In the middle of each of a robot's eyes sits a pupil, lit from behind by a single white LED. It should glow evenly and hide the LED.

- Holder: a ring with a plain 20 mm bore, 12 mm long; datum is its flat rear face, 37 across
- The pupil goes in from behind and is fixed for good; a finger pressing on it from in front must not be able to push it through into the head easily
- Circuit board: 6.4 mm behind the datum; the LED needs 3 mm of that
- Front: about level with the ring's front, pleasant to touch, no sharp edge
- Indoors, cool, no load beyond a finger
- Two per robot, 400 a year

An even glow from one LED asks for a diffusing body, so the lens is solid opal acrylic. It is round throughout and small in number, so it is turned from rod and needs no mould.

The body is 19.9 across, 0.1 under the ring's bore, and slides in from behind. A flange 23 across and 2 thick stops it on the ring's rear face and gives the glue a flat seat. That joint is what resists a finger from in front. Behind the flange 4.4 mm remains to the board, enough for the LED.

The front ends 0.5 mm proud of the ring, with a 1 mm high bevel down to 18 across, so no sharp edge meets a finger. In all, 14.5 mm of opal material lies between LED and viewer, which spreads the light.

The model, in OpenSCAD:

```openscad
// Eye lens. z points to the front; the datum, the ring's rear face, lies at z = -2.

$fn = 96;

PUPIL_D = 20;
EYE_SEAT_Z = 62;
EYE_FRONT_Z = 72;

EYE_L = EYE_FRONT_Z - EYE_SEAT_Z;
EYE_LENS = [
    [0, -4],
    [PUPIL_D + 3, -4],
    [PUPIL_D + 3, -2],
    [PUPIL_D - 0.1, -2],
    [PUPIL_D - 0.1, EYE_L - 0.5],
    [PUPIL_D - 2, EYE_L + 0.5],
    [0, EYE_L + 0.5]
];

// Revolves (diameter, z) corners about z.
module turned(profile) {
    rotate_extrude()
        polygon([for (p = profile) [p[0] / 2, p[1]]]);
}

turned(EYE_LENS);
```
